A hand-held camera stabiliser has a grip whose two plastic shells end under a turning motor housing, and a bright trim ring that looks and feels like metal has to finish that end and hold the shells' rims in line. Measured down the motor's axis from the housing's underside, which is 35 mm across, the shells end in a flat face at 2.8 mm; their opening is 31.7 mm wide at the seam between them, but some 30 degrees behind it the rear shell comes in to 15.55 mm from the axis. Their outside is about 34.4 mm across, but at the front it runs out to 19 mm from the axis. A fixed cup stands in the middle, 29.8 mm across at 1.5 mm down and narrowing below that by 16 degrees a side. The ring carries no load but is touched daily, and 500,000 are needed a year.

The ring must look and feel like metal, and at this volume zinc die casting gives a thin, sharp ring without machining. It is tumbled and nickel-plated.

The section is an L. A flange 34.6 mm across and 1.25 mm thick covers the shells' end face, but for a crescent at the front, up to 1.7 mm wide, where the front shell stands out past it. A skirt, 30.9 mm across at the flange, reaches 1.55 mm down into the opening and lines up both halves, together with the lap at their seam, which has only 0.03 mm of play. The skirt has 0.4 mm of room a side at the seam, but 0.1 mm some 30 degrees behind it, where the rear shell comes in: a skirt of 31.3 mm would cut 0.1 mm into that shell, on both sides. Glue on the flange's underside holds it.

The top lies 1.5 mm under the turning housing, so the two never rub and the gap reads as a shadow line. The bore is 30.2 mm at the top, 0.2 mm clear of the cup all round, and closes to 29.4 mm at the skirt's foot, where the cup is already narrower; this keeps the skirt's wall above 0.5 mm. That slope also frees the casting from its core. The outer top edge is bevelled by 0.45 mm, so no sharp corner meets the hand.

The part in OpenSCAD (millimetres):

```openscad
// Top ring. z = 0 at its top face, 1.5 below the turning housing; z points up towards that housing.

$fn = 192;

RING_R = [15, 17.3];
RING_T = 1.25;
RING_SKIRT = [15.45, -2.8];  // the skirt stays 0.1 clear of the rear shell

bore = RING_R[0];
r = RING_R[1];
skirt = RING_SKIRT[0];
low = RING_SKIRT[1];

rotate_extrude()
    polygon([
        [bore - 0.3, low],
        [skirt - 0.1, low],
        [skirt, -RING_T],
        [r, -RING_T],
        [r - 0.05, -0.4],
        [r - 0.5, 0],
        [bore + 0.1, 0]
    ]);
```
